This insulator separates a breaker pole's arcing contacts from its trip devices, and seats both terminals. Sizes in mm; lengths from the pole's centre, heights from the contacts beneath.
- Chamber 11.93 wide, 82.6 long. The plate must grip its walls against 2 N upward.
- A leg 6.4 x 2 slides through the centre; a 1.9 rod passes at 6 towards the line end. A magnet yoke stands there at height 1.4.
- At 11 to 13 each way a contact's riser passes, from 2.5 one side of centre to 5.9 the other.
- Each end's metal parts come ready joined, line end from one side, load end from the opposite side.
- Terminal straps, 10 wide: undersides at height 12, from 29.2 to 39.5, screws at 35.5. At 28 to 29.2 each has a tab bent down to height 5.2. Under each, an M4 nut, 3.2 high; screw tips reach height 4.8.
- 1.7 N m on each screw, 80 N outward on each strap.
- 1,500,000 a year.

The metal parts arrive joined into units that reach both above and below this plate, so they cannot be threaded through closed holes. The slots for the risers and the rod therefore run out to one edge, the line end's on one side and the load end's on the other. Only the sliding leg has a closed slot, 6.9 x 2.4 mm.

Arcs burn underneath, hence flame-retardant PA6 with 30% glass, injection moulded. The plate is 1.4 mm thick, as the yoke's height asks. It is 11.8 mm wide, and eight small crush ribs bite 0.04 mm into the chamber's walls to hold it.

A block at each end carries the strap. Its hexagonal pocket, 7.2 mm across flats, stops the nut turning, with about 1.6 mm of wall beside the corners. Below the nut a hollow leaves room for the screw.

A ledge 1.5 mm thick stands behind the strap's end. At 80 N its shear is 80 / (10 x 1.5) = 5.3 MPa, and the block passes the pull to the end wall.

CAD program (OpenSCAD, mm):

```openscad
// Pole plate. z = 18.2 is the brief's height 0, the top of the contacts; y runs towards the line end.

$fn = 96;

pitch = 13.5;
sides = [-1, 1];
draft = 0.55;
crush = 0.04;  // the crush ribs are drawn this far into the chamber's walls
floor_z = 6.2;
partition_t = 1.8;

// Half the width of a pole's chamber at height z.
function wall_x(z) = (pitch - partition_t) / 2 + (z - floor_z) * tan(draft);

tub_y = 41.5;
screw_y = 35.5;
strap_z = 30.2;
strap_t = 1.2;
nut_af = 7;
nut_h = 3.2;
clamp_l = 8;
tab_y = 28;
strap_end = screw_y + clamp_l / 2;
shroud_z = 30.9;
contact_z = 17.2;
contact_t = 1;
riser_y = 11;
riser_w = 5;
plate_z = [contact_z + contact_t, 19.6];
plate_w = 11.8;
leg = [6.4, 2];
coil_y = 6;
yoke_hole = 2.6;
seat_y = tab_y + strap_t + 0.1;
end_y = tub_y - 0.3;
eps = 0.01;

function span(size, middle = 0) = [middle - size / 2, middle + size / 2];

module pad(u, v, w) {
    translate([u[0], v[0], w[0]])
        cube([u[1] - u[0], v[1] - v[0], w[1] - w[0]]);
}

// A round-ended bar or slot from a to b.
module bar(a, b, width, w) {
    translate([0, 0, w[0]])
        linear_extrude(w[1] - w[0])
            hull()
                for (p = [a, b])
                    translate(p) circle(d = width);
}

// A block on the plate that narrows by the draft on its way up.
module shroud() {
    size = [plate_w, end_y - seat_y];
    inset = 2 * (shroud_z - plate_z[1]) * tan(draft);
    translate([0, (seat_y + end_y) / 2, plate_z[1] - eps])
        linear_extrude(shroud_z - plate_z[1] + eps,
                       scale = [1 - inset / size[0], 1 - inset / size[1]])
            square(size, center = true);
}

module nut_pocket() {
    flat = (nut_af + 0.2) / 2;
    translate([0, screw_y, strap_z - nut_h])
        cylinder(h = nut_h + eps,
                 r1 = (flat - nut_h * tan(draft)) / cos(30),
                 r2 = flat / cos(30), $fn = 6);
}

// Room for the screw's end under the nut
module screw_pocket() {
    r = 2;
    h = strap_z - nut_h - plate_z[1];
    hull()
        for (x = sides, y = sides)
            translate([x * (5.2 / 2 - r), screw_y + y * (nut_af / 2 - r), plate_z[1]])
                cylinder(h = h + eps, r1 = r - h * tan(draft), r2 = r);
}

module seat_chamfer() {
    rotate([90, 0, 90])
        linear_extrude(pitch, center = true)
            polygon([
                [seat_y - eps, strap_z - 1 - eps],
                [seat_y + 1 + eps, strap_z + eps],
                [seat_y - eps, strap_z + eps]
            ]);
}

through = [plate_z[0] - eps, plate_z[1] + eps];

difference() {
    union() {
        pad(span(plate_w), span(2 * end_y), plate_z);
        // crush ribs
        for (s = sides, y = [-27, -17, 17, 27])
            translate([s * (wall_x(plate_z[0]) + crush - 0.5), y, plate_z[0]])
                cylinder(h = plate_z[1] - plate_z[0], d = 1);
        // The terminal's seat holds the nut; its shroud covers the strap's end and takes a pull on the wire to the end wall
        for (a = [0, 180])
            rotate(a) shroud();
    }
    pad(span(leg[0] + 0.5), span(leg[1] + 0.4), through);
    bar([0, coil_y], [pitch, coil_y], yoke_hole, through);
    for (a = [0, 180])
        rotate(a) {
            pad([-riser_w / 2 - 0.1, pitch], [riser_y - 0.1, riser_y + 2 * contact_t], through);
            pad(span(pitch), [tab_y, strap_end + 0.1], [strap_z, shroud_z + eps]);
            nut_pocket();
            screw_pocket();
            seat_chamfer();
        }
}
```
